Design the piece that turns a motor shaft's rotation into a 3.6 mm stroke for a pump's connecting rod, at 2,700 rpm and with up to 240 N on the rod. The shaft is 8 mm across and ends 23.5 mm in front of an 11 mm collar (the datum), with a flat 3.5 mm from its axis over the last 10 mm; a counterweight takes the first 8 mm in front of the collar and must stay opposite the throw, and a ball bearing of 15 mm bore, with an inner ring 19.1 mm across, sits from 8 to 15 mm. The piece must come off for service with a tool that reaches it from above, in front of the bearing; yearly need 5,000.

The bearing wants a round, firm seat held closely to an offset bore, so the piece is turned from free-cutting steel and its seat is ground to 15.01 mm for a press fit.

The 8.02 mm bore lies 1.8 mm off the seat's axis, half the stroke. That leaves 7.5 − 1.8 − 4.0 = 1.7 mm of wall on the thin side.

In front, a collar of 18 mm diameter and 8 mm length stops the bearing on its inner ring only. On its thick side 6.8 mm of metal takes an M4 set screw, which presses on the shaft's flat. The torque is at most 240 × 1.8 = 430 N mm.

The seat is 15 mm long, so its free end meets the shaft's collar and fixes the rod's position. Its rear 8.3 mm has a flat, 6.5 mm from the seat's axis, that sets the counterweight's direction.

The part in CadQuery (millimetres):

```python
"""Eccentric. About the bearing's axis; z = 0 is the shoulder. Its free end is pushed home on the shaft's collar, which centres the rod under the chamber."""

import cadquery as cq

PLAY = 0.3
THROW = 1.8
LEAD_IN = 0.4
BEARING = (15, 28, 7)  # 6902, sealed, with C3 play for its two tight seats (m5 and N7)
COLLAR_D, COLLAR_L, SEAT_D, SEAT_L, SEAT_FLAT, ECCENTRIC_BORE = 18, 8, 15.01, 15, 6.5, 8.02
FLAT_L = SEAT_L - BEARING[2] + PLAY

collar = cq.Workplane("XY").circle(COLLAR_D / 2).extrude(COLLAR_L)
seat = (
    cq.Workplane("XY")
    .circle(SEAT_D / 2)
    .extrude(-SEAT_L)
    .faces("<Z")
    .edges()
    .chamfer(LEAD_IN)
)
eccentric = collar.union(seat)

# sets the counterweight opposite the throw
flat = cq.Workplane("XY", origin=(0, -SEAT_FLAT - 2, -SEAT_L)).box(
    SEAT_D, 2, FLAT_L, centered=(True, False, False)
)
eccentric = eccentric.cut(flat)

eccentric = (
    eccentric.faces("<Z")
    .workplane(origin=(0, THROW, -SEAT_L))
    .cskHole(ECCENTRIC_BORE, ECCENTRIC_BORE + 2 * LEAD_IN, 90)
)

cross_hole = cq.Workplane("XZ", origin=(0, 0, COLLAR_L / 2)).circle(2).extrude(COLLAR_D)
eccentric = eccentric.cut(cross_hole)

result = eccentric
```
